A cable bundle rises through the turning axis of a robot's base. As the arm turns 170° each way the bundle twists, and the sockets below must not feel it. This part holds the bundle still. Origin: the turning axis, at the underside of the motor's mounting plate.

- The bundle is 19 mm thick and runs down the axis.
- It is to be strapped 68 mm below the origin, with a tie 4.8 mm wide.
- Two M5 screws of the mounting plate can be shared. They come from below at x = −48, y = −62.3 and −46.3 mm.
- The motor hangs beside them: 80 mm square, centred on x = 0, y = −72.3 mm.
- Side force at the tie: about 20 N, an estimate still to be tested.
- Dry and enclosed, 400 a year.

The bundle has to be held well below the only screws within reach, so the part is an arm with one leg turned down. One laser cut and one bend make it from 3 mm S235, zinc plated.

The flat part is 14 mm wide under the two screws and keeps 1 mm clear of the motor's side. It then turns toward the axis and narrows to 10 mm. The bend has an inside radius of 3 mm.

The leg's face stands 9.5 mm from the axis, so it touches the bundle without pushing it aside. The leg ends at 76 mm, 8 mm beyond the middle of the tie.

At 20 N the moment under the flat arm is 20 × 66.5 = 1,330 N mm. On a section of 10 × 3 mm that is 89 MPa, well below the steel's yield of 235. Two screws, rather than one, stop the arm from swinging as the bundle twists.

CAD program (build123d, mm):

```python
"""Harness stay. Takes the twist of J1, the base's turning axis, off the sockets: the bundle is tied to its tab."""

import math
from collections import namedtuple
from build123d import *

CLEAR = {3: 3.4, 4: 4.5, 5: 5.5, 6: 6.6, 10: 11}
Servo = namedtuple("Servo", "watts torque rpm frame pilot pcd screw flange shaft reach key length grams")  # rpm: at most
SERVO_750 = Servo(750, 2.39, 6000, 80, 70, 90, 6, 10, 19, 35, 6, 133, 2900)
SERVO_600 = Servo(600, 1.91, 6000, 60, 50, 70, 5, 7, 14, 30, 5, 146, 2100)
SERVO_400 = Servo(400, 1.27, 6000, 60, 50, 70, 5, 7, 14, 30, 5, 119, 1500)
SERVO_100 = Servo(100, 0.32, 7000, 40, 30, 46, 4, 6, 8, 25, 3, 95, 640)
Tooth = namedtuple("Tooth", "name pitch back land half depth groove tip flank flange rim screw screw_length")  # groove: its diameter; tip: the radius at its mouth; flank: degrees
HTD5 = Tooth("HTD 5M", 5, 1.17, 0.57, [(0.58, 1.94), (1.07, 1.61), (1.44, 0.97), (1.5, 0)], 2.16, 3.2, 0.48, 6, 1.5, 2, 4, 8)
HTD3 = Tooth("HTD 3M", 3, 0.8, 0.38, [(0.35, 1.15), (0.65, 0.94), (0.88, 0.55), (0.95, 0)], 1.2, 2.1, 0.3, 15, 1, 1.5, 3, 3)
Belt = namedtuple("Belt", "tooth width teeth driven driver middle")  # teeth: the belt's own; driven, driver: those of its two pulleys
BELTS = {"J1": Belt(HTD5, 12, 68, 42, 36, -45), "J2": Belt(HTD5, 15, 76, 25, 25, 32), "J3": Belt(HTD5, 9, 90, 25, 25, 16),
         "J4": Belt(HTD3, 9, 78, 42, 35, -38.5), "J5": Belt(HTD3, 6, 92, 24, 20, 10)}
Mount = namedtuple("Mount", "servo face turn plate screw length hung ears webs")
MOUNTS = {"J1": Mount(SERVO_750, -60.5, 90, 6, 5, 16, True, [(u, v) for u in (-48, 48) for v in (10, 26)], [((-80, -44), (12, 24)), ((44, 80), (12, 24))]),
          "J2": Mount(SERVO_600, 14, 81, 5, 5, 16, False, [(u, v) for u in (-39, 47) for v in (-14, 14)], [((-70, -33), (-45, 48)), ((41, 120), (-45, 48))]),
          "J3": Mount(SERVO_400, -7, 110, 5, 5, 16, False, [(-39, -10), (45, -13), (45, 8)], [((-70, -33), (-45, 10)), ((39, 75), (-45, 20))]),
          "J4": Mount(SERVO_100, -53, -90, 4, 4, 12, True, [(-12, 27.5), (12, 27.5), (30, -45)], [((-16, 16), (27.5, 45)), ((30, 52), (-49, -41))]),
          "J5": Mount(SERVO_100, -10.5, 0, 4, 4, 12, False, [(u, v) for u in (-8, 14) for v in (-28.5, 28.5)], [((-13, 19), (23, 50)), ((-13, 19), (-50, -23))])}
Clip = namedtuple("Clip", "body d t width reach screw length")
CLIPS = {"J2": Clip("shoulder", 19, 1.5, 12, 17, 5, 10), "J3": Clip("upper arm", 18, 1.5, 12, 17, 5, 10), "J4": Clip("elbow", 16, 1.5, 12, 14.5, 5, 10),
         "forearm": Clip("forearm", 14, 1.5, 12, 14.5, 5, 10), "J5": Clip("forearm", 8, 1.2, 10, 12, 4, 8)}
STAY_T, STAY_W, STAY_TAB, STAY_DROP, BUNDLE_R = 3, 14, 10, 76, CLIPS["J2"].d / 2  # the bundle is tied to this stay, far under the motor's mounting plate


def pitch_r(belt, teeth):
    return teeth * belt.tooth.pitch / (2 * math.pi)


def centres(belt):
    """The distance between the pulleys at which the belt is tight."""
    r1, r2, span = pitch_r(belt, belt.driven), pitch_r(belt, belt.driver), belt.teeth * belt.tooth.pitch / 2
    for _ in range(20):
        lean = math.asin((r1 - r2) / span)
        span = (belt.teeth * belt.tooth.pitch - r1 * (math.pi + 2 * lean) - r2 * (math.pi - 2 * lean)) / (2 * math.cos(lean))
    return span


STAY_HOLES = [(u, v - centres(BELTS["J1"])) for u, v in MOUNTS["J1"].ears[:2]]  # from the J1 axis, in the motor's directions
STAY_BEND = -BUNDLE_R - 2 * STAY_T


def stay_face(end):
    """An angle that runs from under two screws of the J1 motor plate toward the bundle, as far as x = end."""
    (x, y), half = STAY_HOLES[0], STAY_W / 2
    with BuildSketch() as blank:
        Polygon((x - half, y - half), (x + half, y - half), (x + half, -STAY_TAB / 2), (end, -STAY_TAB / 2), (end, STAY_TAB / 2), (x - half, STAY_TAB / 2), align=None)
        fillet([v for v in vertices() if v.X < x + STAY_W], half - 1)
        with Locations(*STAY_HOLES):
            Circle(CLEAR[MOUNTS["J1"].screw] / 2, mode=Mode.SUBTRACT)
    return blank.face()


with BuildPart() as stay:
    extrude(stay_face(STAY_BEND), STAY_T, dir=(0, 0, -1))
    with BuildSketch(Plane.XZ):
        with Locations((STAY_BEND, -2 * STAY_T)):
            Circle(2 * STAY_T)
            Circle(STAY_T, mode=Mode.SUBTRACT)
            Rectangle(2 * STAY_T, 2 * STAY_T, align=(Align.MIN, Align.MIN), mode=Mode.INTERSECT)
        with Locations((-BUNDLE_R, -2 * STAY_T)):
            Rectangle(STAY_T, STAY_DROP - 2 * STAY_T, align=(Align.MAX, Align.MAX))
    extrude(amount=STAY_TAB / 2, both=True)

result = stay.part
```
